- Inner end of a flat-cable winding that carries a small motor's leads across a robot's wrist joint, which swings ±120°.
- Datum: the outer end of the steel ring that this part turns with.
- Ring: bore Ø30, 9.5 mm deep, then a 3 mm floor with a Ø16 hole. Screw heads on the floor reach to 6.5 mm from the datum.
- Fixed case around the winding: Ø43 inside, its lid 6.4 mm in front of the datum.
- Three tapes, 5 × 0.25 mm, laid on one another and wound together. They must not flex on less than 12 mm radius.
- Inside this part each tape is spliced to a round lead of up to 4 mm, and the splices are potted. The leads go on through the ring.
- Dry, no lubricant. 300 a year.

Tapes rub on this piece at every swing and bare splices lie inside it, so I want a slippery insulator. Acetal is both, and at 300 a year it is turned from bar and slotted.

The tapes wind on a Ø26 drum: 13 mm radius, 52 tape thicknesses. The drum is hollow, Ø20, as a cup for the potted splices, and a 3 mm slot lets the tapes in. A 1.2 mm flange of Ø42.8 is the floor they slide on. The drum ends 6.2 mm above the datum, so the case lid, 0.2 mm away, keeps the hub from working out.

A Ø30.1 spigot presses into the ring with 0.1 mm grip. It is 6 mm long and stops 0.5 mm short of the screw heads. A Ø15.8 nose continues through the ring's hole and lines it, so the leads touch no steel edge. Its Ø10 hole passes three 4 mm leads, which need 8.6 mm.

The flange is that wide because a tape is only 0.25 mm thick. At Ø42.2 it would stop 0.4 mm short of the case's wall, and the outermost tape could slip past the edge and chafe between the two. Ø42.8 leaves 0.2 mm at most, on one side; the case is centred on it before it is fixed.

At the slot the tapes turn a right angle into the drum, far tighter than the 12 mm they may flex on. So its outer edges have a 1.5 mm radius, and the tapes are held still there: the potting fills the slot too, and covers all three tapes to the end of the bend, 0.75 mm above the drum. Flush with the drum, it would leave almost half of the outermost tape's bend free.

The model, in FreeCAD:

```python
"""Cassette hub. z = 0 is the end of the hollow ring. Its flange is the tapes' floor; their inner splices are potted in its drum, and the cassette's lid keeps it in the ring."""

import FreeCAD as App
import Part
from FreeCAD import Vector

Z = Vector(0, 0, 1)
LEAD_IN = 0.5
RING_PLAY = 0.2
RING_SHOULDER = 2
RING_BEARING = ("6807", 35, 47, 7)
RING_BORE = 30
RING_HOLE = 16
TAPE = (5, 0.25)
CASSETTE_ROOM = (43, 6.9)
HUB_D, HUB_ROOM, HUB_HOLE, HUB_FLANGE_T, HUB_SPIGOT, HUB_GRIP = 26, 20, 10, 1.2, 6, 0.1


def turn(profile):
    """Revolves corners (radius, along) about the z axis, with the seam 37 degrees round from x."""
    points = [Vector(r, 0, z) for r, z in profile]
    face = Part.Face(Part.makePolygon(points + points[:1]))
    return face.revolve(Vector(0, 0, 0), Z, 360).rotated(Vector(0, 0, 0), Z, 37)


RING_END = RING_SHOULDER + RING_BEARING[3] + 3.5
HUB_TOP = HUB_FLANGE_T + TAPE[0]
# Slot for the tapes
HUB_SLOT = Part.makeBox(HUB_D / 2 + 1 - (HUB_ROOM / 2 - 3), 3, TAPE[0], Vector(HUB_ROOM / 2 - 3, -1.5, HUB_FLANGE_T))


def hub_spigot():
    """Its nose lines the ring's hole for the leads."""
    r, nose = (RING_BORE + HUB_GRIP) / 2, (RING_HOLE - RING_PLAY) / 2
    return [(nose - LEAD_IN, -RING_END), (nose, LEAD_IN - RING_END), (nose, -HUB_SPIGOT), (r - LEAD_IN, -HUB_SPIGOT), (r, 1 - HUB_SPIGOT), (r, 0), (CASSETTE_ROOM[0] / 2 - 0.1, 0)]


def hub_drum():
    """The flange ends nearer to the case's wall than a tape is thick."""
    return [(HUB_D / 2, HUB_TOP), (HUB_D / 2, HUB_FLANGE_T), (CASSETTE_ROOM[0] / 2 - 0.1, HUB_FLANGE_T)]


def hub_inside():
    return [(HUB_ROOM / 2, HUB_TOP), (HUB_ROOM / 2, HUB_FLANGE_T), (HUB_HOLE / 2, HUB_FLANGE_T), (HUB_HOLE / 2, LEAD_IN - RING_END), (HUB_HOLE / 2 + LEAD_IN, -RING_END)]


p = turn(hub_spigot() + hub_drum()[::-1] + hub_inside())
p = p.cut(HUB_SLOT).removeSplitter()
# The tapes bend over the slot's outer edges, and are potted there
bends = [e for e in p.Edges if e.BoundBox.ZLength > 1 and e.CenterOfMass.x > HUB_D / 2 - 1 and e.CenterOfMass.z > HUB_FLANGE_T]
p = p.makeFillet(1.5, bends)

result = p
Part.show(result)
```
